Design the lower half of a clamp that fixes a sliding rail under a hand exoskeleton. Datum: the clamp screw's axis at the rail's underside.

The rail is 26 mm wide and 8 thick, with a 4.5 mm slot along its middle. On top of it lies the clamp's upper half, a foot 26 mm wide and 6 thick that reaches 17 mm ahead of the screw. An M4 × 25 screw comes down through foot and slot. Its head sits in a block on the foot, on a disc spring and a washer, 9.6 mm above the rail's top, which leaves 7.4 mm of screw below the rail. It squeezes the stack with about 625 N for months, so creep matters.

The jaw must also stop the rail from turning under the foot when 25 N catches the outrigger from the side, 110 mm ahead of the screw. Finger cords pass about 8 mm below the rail, and small rings on them can swing up and must not snag. The wearer's room is at 10 to 40 °C. Make 100 a year.

A flat plate would squeeze the rail but let it turn about the screw, so the jaw is a channel. Its walls stand 11 mm above the rail's underside: past the 8 mm rail and 3 mm up the foot, which keeps the two in line. Play is 0.3 mm a side.

PETG is chosen because it creeps less than PLA under a standing squeeze. The jaw prints solid on its end, so the layers run round the channel and up the walls, and a side push does not peel them off. The walls taper from about 4.3 mm at the floor, where they bend most, to 2.6 mm at the lip.

It is 34 mm long. The 7.4 mm floor stays above the cords and holds the nut on a 12 mm washer, which slides in from the side, with 3.2 mm of plastic above it. Ramps 9 mm long at both ends and 6 mm chamfers along the lower edges let a ring slide off.

The part in FreeCAD (millimetres):

```python
"""Clamp jaw. x runs along the rail, and z = 0 is the jaw's underside; the datum, on the screw's axis at the rail's underside, lies at z = 7.4."""

import math

import FreeCAD as App
import Part
from FreeCAD import Vector

CLEAR = 4.5
NUT_H = 3.2
NUT_POCKET = 7.3
WIDE_WASHER_D = 12
WIDE_WASHER_T = 1
PLAY = 0.3
RAIL_W = 26
JAW_L, JAW_FLOOR, JAW_WALL, JAW_H, JAW_LIP = 34, 7.4, 2.6, 18.4, 1.2
JAW_RAMP, JAW_EDGE, JAW_WALL_ROOT = (9, 5), 6, 4.5


def prism(points, direction):
    """The closed polygon through the points, extruded."""
    return Part.Face(Part.makePolygon(points + points[:1])).extrude(direction)


def hexagon(across, height):
    """A nut or its pocket, standing on z = 0 with its corners along x."""
    r = across / 2 / math.cos(math.radians(30))
    corners = [Vector(r * math.cos(math.radians(a)), r * math.sin(math.radians(a)), 0) for a in range(0, 360, 60)]
    return prism(corners, Vector(0, 0, height))


def washer_slot(reach, thick=WIDE_WASHER_T, diameter=WIDE_WASHER_D):
    """The room of a washer that bears on z = 0 from below, and slides in from +x."""
    r = (diameter + PLAY) / 2
    height = thick + PLAY
    end = Part.makeCylinder(r, height, Vector(0, 0, -height))
    channel = Part.makeBox(reach, 2 * r, height, Vector(0, -r, -height))
    return end.fuse(channel).removeSplitter()


def backed_pocket(across, depth, reach):
    """A hexagon pocket from z = 0 up. Its floor is a wide washer, which slides in through a slot from +x."""
    slot = washer_slot(reach).translated(Vector(0, 0, depth + WIDE_WASHER_T))
    return slot.fuse(hexagon(across, depth)).removeSplitter()


# its walls reach past the rail to the clamp's foot, and keep the two in line
inside = RAIL_W + 2 * PLAY

# the walls thicken toward the floor, where a side push on the outrigger bends them
root = inside / 2 + JAW_WALL_ROOT
half = [(root - JAW_EDGE, 0), (root, JAW_EDGE), (inside / 2 + JAW_WALL, JAW_H)]
profile = half + [(-y, z) for y, z in half[::-1]]
jaw = prism([Vector(-JAW_L / 2, y, z) for y, z in profile], Vector(JAW_L, 0, 0))

# the cords pass below it; a ring that swings up slides off its ramps
ramp = prism(
    [
        Vector(JAW_L / 2 - JAW_RAMP[0], -JAW_L, 0),
        Vector(JAW_L / 2, -JAW_L, 0),
        Vector(JAW_L / 2, -JAW_L, JAW_RAMP[1]),
    ],
    Vector(0, 2 * JAW_L, 0),
)
jaw = jaw.cut(ramp).cut(ramp.mirror(Vector(0, 0, 0), Vector(1, 0, 0)))

jaw = jaw.cut(Part.makeBox(JAW_L, inside, JAW_H, Vector(-JAW_L / 2, -inside / 2, JAW_FLOOR)))
jaw = jaw.removeSplitter()
lips = [e for e in jaw.Edges if e.BoundBox.ZMin > JAW_H - 0.01 and e.BoundBox.XLength > JAW_L - 0.01]
jaw = jaw.makeFillet(JAW_LIP, lips)

# the nut bears on a wide washer, which goes in from +y
pocket = backed_pocket(NUT_POCKET, NUT_H, inside)
jaw = jaw.cut(pocket.rotated(Vector(0, 0, 0), Vector(0, 0, 1), 90))
jaw = jaw.cut(Part.makeCylinder(CLEAR / 2, JAW_H))

result = jaw.removeSplitter()
Part.show(result)
```
